A glazed cabinet's door hangs on this upright, which stands between two 20 mm corner cubes set 480 mm apart, each with a 25 mm long leg, 17.08 mm square over its ribs. Taking the front face and mid-height as datums, the hinges' M3 screws enter the outer side face 10 mm back, at 125 and 159 mm above and below the middle; their places set the door's 3 mm sealing gap. A soft gasket lip lands on the front face about 5 mm from the outer edge, and a 3 mm side pane enters from behind, its mid-plane 4.5 mm inside the outer side face, in a seal 6 mm wide needing 10 mm of backing. The door weighs 13 N, centred 155 mm from the pin, with hinges 284 mm apart; shelves add 167 N and 4,300 N·mm on top. Air must not leak through the screw holes. Yearly need: 3,000.

The door pulls on its upper hinge with 13 x 155 / 284 = 7 N and the shelves bend it to 4,300 / 637 = 7 MPa, so strength is not the issue. Accurate holes and a flat, airtight front are.

I extrude the post in 6063-T6 as a 20 mm square tube with 1.5 mm walls, giving a 17 mm bore for the corner legs. A single 6 mm channel with 10 mm lips faces backwards for the side pane. The front face stays plain, so the gasket meets no groove or hole.

An M3 thread would get only three turns in a 1.5 mm wall. The four holes are therefore 5 mm, for closed-end blind rivet nuts, with a 6 mm countersink that lets their heads lie flush under the hinge leaves. They are drilled in a jig, because their distance from the front face fixes the door gap. The lips' ends are mitred to meet the neighbouring channels.

The model, in CadQuery:

```python
"""Hinge post, lying along X: mid-height is X = 0, the front face is Y = 0 and the outer side face is Z = 0."""

import cadquery as cq

HEIGHT = 520
TUBE, LIP, EDGE_R = 20, 10, 0.5
WALL, CHANNEL = 1.5, 6
BORE = TUBE - 2 * WALL
SPAN_Z = HEIGHT - 2 * TUBE
HINGE_PITCH = 284
HINGE_SCREW_PITCH = 34
NUT_D = 5
NUT_HEAD = 6
HINGE_SCREW_Z = [h * HINGE_PITCH / 2 + s * HINGE_SCREW_PITCH / 2 for h in (-1, 1) for s in (-1, 1)]

length = SPAN_Z

# The outer edge is the origin; the channel opens along Y.
member = (
    cq.Workplane("YZ", origin=(-length / 2, 0, 0))
    .polyline([
        (0, 0),
        (TUBE + LIP, 0),
        (TUBE + LIP, WALL),
        (TUBE, WALL),
        (TUBE, WALL + CHANNEL),
        (TUBE + LIP, WALL + CHANNEL),
        (TUBE + LIP, 2 * WALL + CHANNEL),
        (TUBE, 2 * WALL + CHANNEL),
        (TUBE, TUBE),
        (0, TUBE),
    ])
    .close()
    .moveTo(TUBE / 2, TUBE / 2)
    .rect(BORE, BORE)
    .extrude(length)
    .edges("|X")
    .fillet(EDGE_R)
)

mitre = (
    cq.Workplane("XY")
    .polyline([(length / 2, TUBE), (length / 2, TUBE + LIP), (length / 2 - LIP, TUBE + LIP)])
    .close()
    .extrude(TUBE, both=True)
)
member = member.cut(mitre).cut(mitre.mirror("YZ"))

screw_plane = cq.Plane(origin=(0, TUBE / 2, 0), xDir=(1, 0, 0), normal=(0, 0, -1))
result = (
    member.copyWorkplane(cq.Workplane(screw_plane))
    .pushPoints([(z, 0) for z in HINGE_SCREW_Z])
    .cskHole(NUT_D, NUT_HEAD, 90, depth=WALL)
)
```
